This is the head of a fold-up robot bear. It comes off at every battery change and must go back on over leads that stay plugged in. Take the body's rim as z = 0, its front as y = 0, its middle as x = 0 (mm).

The body is 72 by 46. Two 1.5 thick tongues rise from it: 56 wide at the front, 30 wide at the back (y = 44.5 to 46). Their necks are 1.8 high, under shoulders of 3.5 a side; the rear tongue bends 4 forward. Keys 7 wide and 3 high stand at x = ±35.3, y = 37.5. A loose controller, y = 16 to 43, tops out at z = -14.9 and must be kept down. Leads cross both side rims at y = 23, three 1 mm wires abreast; a cable enters at z = 26 above the left one.

The face carries a 32 by 24 sensor of 4 g. Ears hook in at x = ±20 by 12 wide tabs with 2.5 shoulders; an inner ear, stuck to the front of each, has a 6 wide tab that keeps it hooked. A second 5 mm lamp, besides the body's, may go in the middle of the top. Brackets before the body reach z = -7, and z = -1 beyond y = -10. Yearly need: 20,000.

The leads decide the shape. A slot 9 wide in each side is open at its foot and runs on into the floor, so the head drops over them and none is threaded.

It is one piece of 1.5 mm E-flute board from a steel-rule die. Face, top, back and floor are one strip, and tabs lock the box without glue. At 80 by 57 it overhangs the body all round, and its face takes the sensor, which covers one eye. Its lower edge hangs 3.5 below the rim, clear of the brackets.

The floor's front notch slides under the front tongue. The rear window has slanted sides that lead the other tongue aside until its shoulders snap over the floor. Notches for the keys stop the head from sliding back. Two flaps, 14 wide, hang from the floor and end 0.3 above the controller. The lower edges of the face and sides and the long edges of the slots are wave cut to spare fingers.

The part in CadQuery (millimetres):

```python
"""Head. Its origin is the middle of its front's lower edge, 5.5 before the body's front and 3.5 below the body's rim.
BODY_H, HEAD_Z and CASE_Z count from the body's underside, 56 below that rim."""

import cadquery as cq

T = 1.5  # E flute; its flutes and liners are drawn as one solid card
FOLD_R = T  # inside a fold; a crease is a little tighter
FOLD = FOLD_R + T  # outside a fold
PLAY = 0.1  # between two layers, and to each side of a tab
RELIEF = 0.5  # between two folds that meet at a corner
CREASE_CUT = 10  # length of a cut that eases a crease
CREASE_OPEN = 22  # one rule cuts it and the fold opens it; it is a window over so many degrees of the fold
WAVE_PITCH, WAVE_R, WAVE_DEPTH = 1.8, 0.8, 0.3  # the wave rule that keeps edges from cutting fingers
SHOULDER, TAB_HEAD, TAB_LAND, TAB_TIP = 2.5, 6, 1.5, 1  # of a locking tab
SLIT = 3  # the least room between two rules of the die
BODY_W, BODY_D = 72, 46
BODY_H = 56
HOOK_W = 56
CATCH_W = 30
KEY_W = 7
KEY_Y = 37.5
LAMP_HOLE_D = 5.2
HEAD_W, HEAD_D, HEAD_H = 80, 57, 64
HEAD_Y, HEAD_Z = (BODY_D - HEAD_D) / 2, 52.5  # its front and its lower edge
HEAD_FLOOR = BODY_H - HEAD_Z  # the floor lies on the body's rim
FLOOR_FRONT, FLOOR_TAB_Y, FLOOR_TAB_W = 4, 12, 12
SPINE_W, LEAD_WAY = 12, (19, 33.5)  # the floor's middle, and the open way for the leads to each side of it
STAY_W, STAY_Y, STAY_GAP = 14, 35.5, 0.3  # two flaps of the floor that keep the controller down
CATCH_ROOM = 4  # the rear tongue gives so far
HEAD_BACK = HEAD_D - T - PLAY
HEAD_TOP_W, RIDGE = 78.5, 1.3  # the top, and the rise of the crease across it
HEAD_DUST, HEAD_FLAP = 11, 12  # top flaps and rear flaps
HEAD_LOCK_Z, HEAD_LOCK_H, LOCK_PROUD = 34.5, 18, 0.4
HEAD_TUCK_Z, HEAD_TUCK_H = 42, 14
HEAD_CUTS_Z = (12.5, 32.5, 52.5)
HEAD_CUTS_Y = (HEAD_D / 2 - CREASE_CUT, HEAD_D / 2 + CREASE_CUT)
SLOT_W, SLOT_TOP = 9, 37.5
SLIT_W, SLIT_H, SLIT_AHEAD = 3, 9, 12
EAR_X = 20
EAR_TAB_W, INNER_EAR_TAB_W = 12, 6
CASE_W = 38
CASE_Z = 2 * T + PLAY + CASE_W / 2
SIDES = (-1, 1)


def folded(workplane, *corners):
    """The section of a folded strip; its outer face runs anticlockwise through the corners."""
    corners = [cq.Vector(*corner) for corner in corners]
    ways = [(b - a).normalized() for a, b in zip(corners, corners[1:])]
    left = [cq.Vector(-way.y, way.x) for way in ways]
    folds = [(p + (m + n) * (FOLD / (1 + m.dot(n))), m, n) for p, m, n in zip(corners[1:], left, left[1:])]
    outer = (FOLD, folds, (corners[-1], corners[-1] + left[-1] * T))
    inner = (FOLD_R, [(centre, n, m) for centre, m, n in reversed(folds)], (corners[0] + left[0] * T,))
    section = workplane.moveTo(corners[0].x, corners[0].y)
    for radius, bends, ends in (outer, inner):
        for centre, m, n in bends:
            start = centre - m * radius
            section = section.lineTo(start.x, start.y).threePointArc(
                centre - (m + n).normalized() * radius, centre - n * radius
            )
        for end in ends:
            section = section.lineTo(end.x, end.y)
    return section.close()


def walls(width, depth, flap, z):
    """The plan of a box's front, its two sides and their rear flaps."""
    x = width / 2
    return folded(
        cq.Workplane(origin=(0, 0, z)),
        (flap - x, depth), (-x, depth), (-x, 0), (x, 0), (x, depth), (x - flap, depth),
    )


def crease_cut(workplane, centre, toward):
    """The wedge that a cut takes out of a fold about that centre."""
    return (
        workplane.center(*centre)
        .polarLineTo(2 * FOLD, toward - CREASE_OPEN / 2)
        .polarLineTo(2 * FOLD, toward + CREASE_OPEN / 2)
        .close()
    )


def tab(workplane, width, neck):
    """A tab from y = 0: a neck that lies in a slot, and a head with a square shoulder on each side."""
    x, tip = width / 2, neck + TAB_HEAD
    right = [(x, 0), (x, neck), (x + SHOULDER, neck), (x + SHOULDER, neck + TAB_LAND), (x - TAB_TIP, tip)]
    left = [(-u, v) for u, v in reversed(right)]
    return workplane.polyline(right + left).close()


def tucks(x, y, z, width, neck):
    """A pair of locking tabs that fold forward from a panel whose outer face lies at y; their own outer faces lie at +-x.
    They grow from the inner edges of two flaps."""
    corners = [(x + FOLD + PLAY, y), (x, y), (x, y - FOLD - PLAY)]
    fold = folded(cq.Workplane(origin=(0, 0, z - width / 2)), *corners).extrude(width)
    plane = cq.Plane((x, y - FOLD, z), (0, 0, 1), (1, 0, 0))
    tabs = fold.union(tab(cq.Workplane(plane), width, neck).extrude(T))
    return tabs.union(tabs.mirror("YZ"))


def wave(workplane, start, end):
    """The bites of the wave rule along a straight edge; the board lies to the left of it."""
    run = cq.Vector(*end) - cq.Vector(*start)
    way, count = run.normalized(), int(run.Length / WAVE_PITCH)
    centre = cq.Vector(*start) + run * 0.5 + cq.Vector(way.y, -way.x) * (WAVE_R - WAVE_DEPTH)
    points = [centre + way * (WAVE_PITCH * (k - (count - 1) / 2)) for k in range(count)]
    return workplane.pushPoints(points).circle(WAVE_R)


def across(y):
    """The plane at y, with x to the right and z up; its normal points to -y."""
    return cq.Workplane("XZ", origin=(0, y, 0))


flat_x, middle = HEAD_W / 2 - FOLD, HEAD_D / 2
flap_z = HEAD_H - T - PLAY
wall_z, tuck_x = flap_z - FOLD, HEAD_W / 2 - HEAD_FLAP - FOLD

# Face, top, back and floor are one strip; only the top runs out over the sides.
head = folded(
    cq.Workplane("YZ", origin=(-HEAD_TOP_W / 2, 0, 0)),
    (FLOOR_FRONT, HEAD_FLOOR), (HEAD_BACK, HEAD_FLOOR), (HEAD_BACK, HEAD_H),
    (middle, HEAD_H + RIDGE), (0, HEAD_H), (0, 0),
).extrude(HEAD_TOP_W)
head = head.cut(
    cq.Workplane()
    .pushPoints([(s * HEAD_W / 2, middle) for s in SIDES])
    .box(2 * FOLD, HEAD_D, HEAD_H - FOLD, centered=(True, True, False))
)
head = head.union(walls(HEAD_W, HEAD_D, HEAD_FLAP, 0).extrude(wall_z))

# Top flaps
flap = folded(
    across(HEAD_BACK - FOLD - RELIEF),
    (HEAD_W / 2, wall_z - T), (HEAD_W / 2, flap_z), (HEAD_W / 2 - HEAD_DUST, flap_z),
).extrude(HEAD_BACK - 2 * (FOLD + RELIEF))
head = head.union(flap).union(flap.mirror("YZ"))

# The back's tabs lie in slots of the rear folds.
head = head.cut(
    cq.Workplane()
    .pushPoints([(s * HEAD_W / 2, HEAD_D, HEAD_LOCK_Z) for s in SIDES])
    .box(2 * FOLD, 2 * (FOLD + PLAY), HEAD_LOCK_H + 2 * PLAY)
)
head = head.union(
    cq.Workplane(origin=(0, HEAD_BACK - T / 2, HEAD_LOCK_Z)).box(HEAD_W + 2 * LOCK_PROUD, T, HEAD_LOCK_H)
)

# The rear flaps lock into the back, and two tabs of the floor into the sides
head = head.cut(
    cq.Workplane()
    .pushPoints([(s * (tuck_x + SLIT / 2 - PLAY), HEAD_BACK - T / 2, HEAD_TUCK_Z) for s in SIDES])
    .box(SLIT, T, HEAD_TUCK_H + 4 * PLAY)
)
head = head.union(tucks(tuck_x, HEAD_D, HEAD_TUCK_Z, HEAD_TUCK_H, 2 * PLAY))
head = head.cut(
    cq.Workplane()
    .pushPoints([(s * (HEAD_W - T) / 2, FLOOR_TAB_Y, HEAD_FLOOR + T / 2) for s in SIDES])
    .box(T, FLOOR_TAB_W + 4 * PLAY, T + 2 * PLAY)
)
head = head.union(
    cq.Workplane(origin=(0, FLOOR_TAB_Y, HEAD_FLOOR))
    .box(HEAD_W + 2 * LOCK_PROUD, FLOOR_TAB_W, T, centered=(True, True, False))
)

below_flaps = cq.Workplane().box(2 * HEAD_W, 2 * HEAD_D, flap_z, centered=(True, True, False))
for s in SIDES:
    for z in HEAD_CUTS_Z:
        plan = cq.Workplane(origin=(0, 0, z - CREASE_CUT / 2))
        head = head.cut(crease_cut(plan, (s * flat_x, FOLD), s * 45 - 90).extrude(CREASE_CUT))
    for y in HEAD_CUTS_Y:
        cut = crease_cut(across(y + CREASE_CUT / 2), (s * flat_x, wall_z), 90 - s * 45).extrude(CREASE_CUT)
        head = head.cut(cut.intersect(below_flaps))

# Cable slot and the slit beside it; the slot's open foot, and those of the right side
side = cq.Workplane("YZ", origin=(HEAD_W / 2 - T, 0, 0))
slots = (
    side.moveTo(middle - SLOT_W / 2, 0)
    .lineTo(middle + SLOT_W / 2, 0)
    .lineTo(middle + SLOT_W / 2, SLOT_TOP - SLOT_W / 2)
    .threePointArc((middle, SLOT_TOP), (middle - SLOT_W / 2, SLOT_TOP - SLOT_W / 2))
    .close()
    .moveTo(middle - SLIT_AHEAD, SLOT_TOP - SLIT_H / 2)
    .rect(SLIT_W, SLIT_H)
    .extrude(T)
)
for s in SIDES:
    edge = [(middle - s * SLOT_W / 2, z) for z in (0, SLOT_TOP - SLOT_W / 2)][::s]
    foot = [(middle + s * y, 0) for y in (SLOT_W / 2 + RELIEF, middle - FOLD)][::s]
    slots = slots.union(wave(side, *edge).extrude(T)).union(wave(side, *foot).extrude(T))
head = head.cut(slots).cut(slots.mirror("YZ"))
head = head.cut(wave(across(0), (-flat_x, 0), (flat_x, 0)).extrude(-T))

# Slots for the ears, and the hole for a second lamp
head = head.cut(
    cq.Workplane(origin=(0, 0, HEAD_H - T / 2))
    .pushPoints([(s * (EAR_X - SHOULDER / 2), middle + T / 2) for s in SIDES])
    .rect(EAR_TAB_W + SHOULDER + 2 * PLAY, T + 2 * PLAY)
    .moveTo(0, middle)
    .circle(LAMP_HOLE_D / 2)
    .extrude(FOLD)
)
head = head.cut(
    cq.Workplane(origin=(0, 0, HEAD_H - T / 2))
    .pushPoints([(s * EAR_X, middle - (T + PLAY) / 2) for s in SIDES])
    .rect(INNER_EAR_TAB_W + 2 * PLAY, T + PLAY)
    .extrude(FOLD)
)

# The ways for the leads open into the cable slots, so that the head comes down over them and none is threaded
catch_x, catch_y = CATCH_W / 2 + PLAY, BODY_D - HEAD_Y + PLAY
lead_way = (
    cq.Workplane(origin=(SPINE_W / 2, LEAD_WAY[0], HEAD_FLOOR))
    .box(flat_x - SPINE_W / 2, LEAD_WAY[1] - LEAD_WAY[0], FOLD, centered=False)
)
stay_way = (
    cq.Workplane(origin=(SPINE_W / 2, LEAD_WAY[0], HEAD_FLOOR))
    .box(STAY_W + 2 * SLIT, STAY_Y + FOLD - LEAD_WAY[0], FOLD, centered=False)
)
# Notches for the body's two keys and its front tongue
key_notch = (
    cq.Workplane(origin=(BODY_W / 2 - T - 2 * PLAY, KEY_Y - HEAD_Y, HEAD_FLOOR))
    .box(SLIT, KEY_W + 4 * PLAY, FOLD, centered=(False, True, False))
)
ways = lead_way.union(stay_way).union(key_notch)
head = head.cut(ways).cut(ways.mirror("YZ"))
head = head.cut(
    cq.Workplane(origin=(0, FLOOR_FRONT, HEAD_FLOOR))
    .box(HOOK_W + 2 * PLAY, T + PLAY - HEAD_Y - FLOOR_FRONT, FOLD, centered=(True, False, False))
)
# The slanted sides of this window lead the rear tongue aside until its shoulders have passed
window = [
    (catch_x + CATCH_ROOM, catch_y - CATCH_ROOM - T),
    (catch_x + CATCH_ROOM, catch_y - CATCH_ROOM),
    (catch_x, catch_y),
    (catch_x, HEAD_BACK),
]
head = head.cut(
    cq.Workplane(origin=(0, 0, HEAD_FLOOR))
    .polyline(window + [(-x, y) for x, y in reversed(window)])
    .close()
    .extrude(FOLD)
)

# Stays that stand over the controller
stay = folded(
    cq.Workplane("YZ", origin=(SPINE_W / 2 + SLIT, 0, 0)),
    (STAY_Y + FOLD + T, HEAD_FLOOR + T),
    (STAY_Y, HEAD_FLOOR + T),
    (STAY_Y, CASE_Z + CASE_W / 2 + STAY_GAP - HEAD_Z),
).extrude(STAY_W)
head = head.union(stay).union(stay.mirror("YZ"))

result = head
```
